Two of these rods guide the upright lift of a robot's leg, one ahead of the other. Heights are from a fixed datum on the lift, positive upward.

- Each rod runs in two plain bushes of 10 mm bore behind rubber wipers. The guide's ends are at −53 and +63 mm, and the lower bush starts at −50 mm.
- The moving end plate's top travels from −90 to −290 mm. Each rod sits in a 10 mm socket, 7 mm deep, in that plate. An M6 screw comes up through the socket's floor and reaches 11 mm into the rod.
- The rod may not leave the upper wiper at full stroke.
- At full stroke the ground is at −370 mm and pushes along the direction of travel with 155 N, shared by both rods.
- The leg should be light.
- Gritty dust. Four a year.

Grit and sliding bushes ask for a hard, smooth surface, so I buy chromed hollow shaft, 10 mm outside with a 5 mm bore, and work only its ends.

From the socket's floor at full stroke, −297 mm, to the upper wiper at +63 mm is 360 mm. The rod is 373 mm long, so 13 mm still stand out above.

The bore takes away a quarter of the mass but only 6% of the bending strength. It is also the tapping size for M6, so one end is tapped 13 mm deep without drilling. The screw's 11 mm fit in.

The ground's 155 N × 320 mm is 49.6 N m at the lower bush, or 24.8 N m in each rod. Over 92 mm³ that makes 270 MPa, which hardened shaft steel carries. The socket end has a 0.5 mm chamfer and the other end 1 mm, so that it enters wipers and bushes without cutting them.

The part in CadQuery (millimetres):

```python
"""Guide rod; z = 0 is its tapped end, on the socket's floor, and z points up."""

import cadquery as cq

LEAD_IN = 0.5
ROD_D = 10
ROD_L = 373
GUIDE_THREAD = 13
GUIDE_ROD_BORE = 5


def make_guide_rod():
    rod = (
        cq.Workplane("XY")
        .circle(ROD_D / 2)
        .extrude(ROD_L)
        .faces("<Z").edges().chamfer(LEAD_IN)
        .faces(">Z").edges().chamfer(1)
    )
    bore = cq.Workplane("XY").circle(GUIDE_ROD_BORE / 2).extrude(ROD_L)
    thread = cq.Workplane("XY").circle(6 / 2).extrude(GUIDE_THREAD)
    return rod.cut(bore).cut(thread)


result = make_guide_rod()
```
